Two small cameras, one daylight and one infrared, must be held one above the other inside a tilting ball on a drone. Origin: the middle of the part's seat.

- Each camera is 21 × 21 mm, centred 12.5 mm above or below the origin. Each has two M2 threads, 3.5 mm deep, 8 mm left and right of its centre.
- Each camera's leads leave from the middle of its back, through a rubber bush made for an 8 mm hole.
- The ball's rear shell is hollow and seats the part on two screw bosses only, 8 mm wide, at top and bottom. They are recessed 2 mm deep, over a height of 74.4 mm; sideways the seat has no steps, and the part has only to fit between the ball's inner walls, 40 mm apart. The front shell closes onto it with 2.9 mm screws 33 mm above and below the origin.
- The cameras give off 3 W together, and must keep their aim to each other.
- The ball is sealed; the air inside may be damp.
- 20 a year.

Both cameras share one flat plate, so their aim to each other depends on one surface and not on two plastic seats. Aluminium 5052 also spreads their 3 W, which a sealed plastic ball sheds poorly.

The plate is 28 × 74 mm with 3 mm corners, 0.2 mm clear of its seat at top and bottom; sideways the shells' screws place it, to 0.2 mm. At 2 mm thick it lies flush, so the shells close on it, and the same two screws that join them pass through its 3.3 mm holes. It needs no screws of its own to the ball.

Each camera has two 2.4 mm holes and, between them, an 8 mm hole for the bush. That leaves 2.8 mm of metal between bush and screw. M2 × 5 screws reach 3 mm into the cameras and can't bottom in the 3.5 mm threads.

All of it is flat, so it is laser-cut and deburred.

CAD program (build123d, mm):

```python
"""Camera plate."""

from build123d import *

SIDES = (1, -1)  # left, right
BALL_SPLIT = -11
LENS_Z = 12.5
FACE_SCREW_Z = 33
CLEAR = {2: 2.4, 2.2: 2.6, 2.9: 3.3, 3: 3.4, 4: 4.5, 5: 5.5, 6: 6.6}
BUSH_D = 8
CAMERA_SCREWS = [(side * 8, z) for z in (LENS_Z, -LENS_Z) for side in SIDES]
PLATE_Y = BALL_SPLIT + 2  # the plate's rear face, measured from the ball's centre; it is drawn here at z = 0

with BuildPart() as plate:
    with BuildSketch():
        RectangleRounded(28, 2 * FACE_SCREW_Z + 8, 3)
        with Locations(CAMERA_SCREWS):
            Circle(CLEAR[2] / 2, mode=Mode.SUBTRACT)
        with Locations([(0, side * LENS_Z) for side in SIDES]):
            Circle(BUSH_D / 2, mode=Mode.SUBTRACT)
        with Locations([(0, side * FACE_SCREW_Z) for side in SIDES]):
            Circle(CLEAR[2.9] / 2, mode=Mode.SUBTRACT)
    extrude(amount=PLATE_Y - BALL_SPLIT)

result = plate.part
```
